Two cable harnesses meet inside a robot arm, over its elbow. This part holds the sockets where they are plugged together. Datum: the elbow's axis, z = 0 at the tops of two pillars with M4 threads at (28, ±16).

- Five sockets with M14 panel thread (nut 16 across flats), one with M10 (12), and three air unions with M12 (14).
- A socket spanner Ø22.3 must reach each M14 nut with all its neighbours in place. Each socket's thread has a flat 0.8 mm deep, against turning.
- The harness, 20 mm thick, runs up the axis and is laid in from the -x side. Its clip needs an M4 thread at y = -16.5, z = 30, in a face at x = 10.8 that looks toward +x.
- Plugs are pushed in with 50 N.
- A cover ends at x = 34.4 and y = ±46, with 7.5 mm corners. A motor fills all beyond x = -42, and |y| < 21 beyond x = -36.
- 800 a year.

One piece of 3.04 mm mild steel, laser-cut, bent once and zinc-plated, does it all.

The plan is a U, 73.5 x 90 mm, open toward -x for the harness. Its two arms carry the M14 sockets and the unions, and a bridge with the M10 socket joins them over the pillars. The M14 sockets stand at least 22 mm apart, so the spanner passes its neighbours' nuts. Their holes have a flat too, 0.15 mm clear, which keeps a socket from turning with its nut.

A tongue 11 mm wide is bent up from the bridge to 36 mm, and tapped for the clip.

The thickness comes from the arm with the air unions. Beside a hole only 7.7 mm of its 20 mm width remains. A push of 50 N on the outermost union, 34 mm further out, gives 1,700 / (7.7 × 3.04² / 6) = 143 MPa. Sheet of half that thickness would reach 570, far over the yield of 235.

CAD program (build123d, mm):

```python
"""Plug shelf. The harness parts here, under the hood. The tongue carries the elbow's upper clip."""

from types import SimpleNamespace
from build123d import *

THICK = 3.04
CLEAR = {3: 3.4, 4: 4.5, 5: 5.5, 6: 6.6}
UP = (0, 0, 1)
AFT = (1, 0, 0)
LEFT = (0, 1, 0)
BELOW = (Align.CENTER, Align.CENTER, Align.MAX)


def both(*spots):
    """Each spot, and its twin on the other side of the arm."""
    return [(x, side * y) for x, y in spots for side in (1, -1)]


AIR = SimpleNamespace(tube=6, thread=12, flats=14, out=12, inside=16)
ELBOW_CLIP = 20
CLIP_T = 2
CLIP_TAB = 1.2
CLIP_EAR = 4.5
SHELF_X, SHELF_W, SHELF_GAP, SHELF_BRIDGE, SHELF_PILLARS = (-40, 33.5), 90, 50, 15, both((28, 16))  # about the elbow's axis
SHELF_LOBE = (-2, 10.5)  # the corner of the part that carries the inner socket
SHELF_CLIP, TONGUE_W, TONGUE_H = (-ELBOW_CLIP / 2 - CLIP_T - CLIP_EAR, 30), 11, 36
TONGUE_X = ELBOW_CLIP / 2 + CLIP_T - CLIP_TAB
SHELF_AIR = {"air 1": (-30.5, -35.5), "air 2": (-13.5, -35.5), "air 3": (3.5, -35.5)}
M12 = SimpleNamespace(thread=12, mount=14, flats=16, ring=15, back=12)
M8 = SimpleNamespace(thread=8, mount=10, flats=12, ring=11, back=6)
SOCKET_FLAT, SHELF_PLAY = 0.8, 0.15  # a flat on each panel thread lies against one in its hole, so that no socket turns with its nut or its plug
SHELF_PLUGS = {
    "Power": SimpleNamespace(at=(8, 20.4), size=M12, top=54, keys=60, rating="S-coded, 3 poles and a leading earth, 630 V 12 A"),
    "Roll power": SimpleNamespace(at=(-30.5, 35.5), size=M12, top=54, keys=90, rating="K-coded, 4 poles and a leading earth, 630 V 12 A"),
    "Data": SimpleNamespace(at=(-8.5, 35.5), size=M12, top=48, keys=120, rating="A-coded, 12 poles, pins in the plug, screened, 30 V 1.5 A"),
    "User": SimpleNamespace(at=(24.5, 35), size=M12, top=48, keys=150, rating="A-coded, 17 poles, pins in the socket, 30 V 1.5 A"),
    "Ethernet": SimpleNamespace(at=(24.5, -35), size=M12, top=48, keys=180, rating="X-coded, 8 poles, screened, 50 V 0.5 A"),
    "Brake": SimpleNamespace(at=(24, 0), size=M8, top=38, keys=120, rating="3 poles, 60 V 3 A"),
}


def seat(spot, level, out=UP):
    """The place of a hole or screw on a face that looks along out. The spot is (x, y), (y, z) or (x, z)."""
    a, b = spot
    origin = (a, b, level) if out[2] else (level, a, b) if out[0] else (a, level, b)
    return Location(Plane(origin, x_dir=LEFT if out[0] else AFT, z_dir=out))


def seats(spots, level, out=UP):
    return [seat(spot, level, out) for spot in spots]


def drilled(spots, level, d, depth, out=UP):
    with Locations(*seats(spots, level, out)):
        Cylinder(d / 2, depth, align=BELOW, mode=Mode.SUBTRACT)


def round_outline(corners):
    """A closed outline through corners (x, y, radius)."""
    with BuildSketch() as outline:
        Polygon(*[c[:2] for c in corners], align=None)
        for x, y, radius in corners:
            if radius:
                fillet(outline.vertices().sort_by_distance((x, y, 0))[0], radius)
    return outline.sketch


def flatted(mount, play=0.0):
    """The section of a socket's panel thread, with its flat toward the back; with play, its hole."""
    with BuildSketch() as section:
        Circle(mount / 2 + play)
        split(bisect_by=Plane.YZ.offset(mount / 2 - SOCKET_FLAT + play), keep=Keep.BOTTOM)
    return section.sketch


def shelf_blank():
    """The shelf's flat part. It is open toward the motor, so that the harness is laid in from the side."""
    (front, back), w, gap, root = SHELF_X, SHELF_W / 2, SHELF_GAP / 2, TONGUE_X + THICK
    a, b, (x, y) = SHELF_CLIP[0] - TONGUE_W / 2, SHELF_CLIP[0] + TONGUE_W / 2, SHELF_LOBE
    with BuildSketch() as blank:
        add(round_outline([(front, -w, 3), (back, -w, 8), (back, w, 8), (front, w, 3), (front, gap, 3), (x, gap, 3), (x, y, 10), (SHELF_BRIDGE, y, 4), (SHELF_BRIDGE, b, 1), (root, b, 0), (root, a, 0),
                           (SHELF_BRIDGE, a, 1), (SHELF_BRIDGE, -gap, 1), (front, -gap, 3)]))
        for spots, d in ((SHELF_AIR.values(), AIR.thread + 2 * SHELF_PLAY), (SHELF_PILLARS, CLEAR[4])):
            with Locations(*spots):
                Circle(d / 2, mode=Mode.SUBTRACT)
        add([Pos(*plug.at) * flatted(plug.size.mount, SHELF_PLAY) for plug in SHELF_PLUGS.values()], mode=Mode.SUBTRACT)
    return blank.sketch


with BuildPart() as shelf:
    extrude(shelf_blank(), THICK, dir=UP)
    with BuildSketch(Plane.XZ.offset(-SHELF_CLIP[0])):
        with Locations((TONGUE_X + THICK, 2 * THICK)):
            Circle(2 * THICK)
            Circle(THICK, mode=Mode.SUBTRACT)
            Rectangle(2 * THICK, 2 * THICK, align=Align.MAX, mode=Mode.INTERSECT)
        with Locations((TONGUE_X - THICK, 2 * THICK)):
            Rectangle(THICK, TONGUE_H - 2 * THICK, align=Align.MIN)
    extrude(amount=TONGUE_W / 2, both=True)
    drilled([SHELF_CLIP], TONGUE_X, 4, THICK, AFT)

result = shelf.part
```
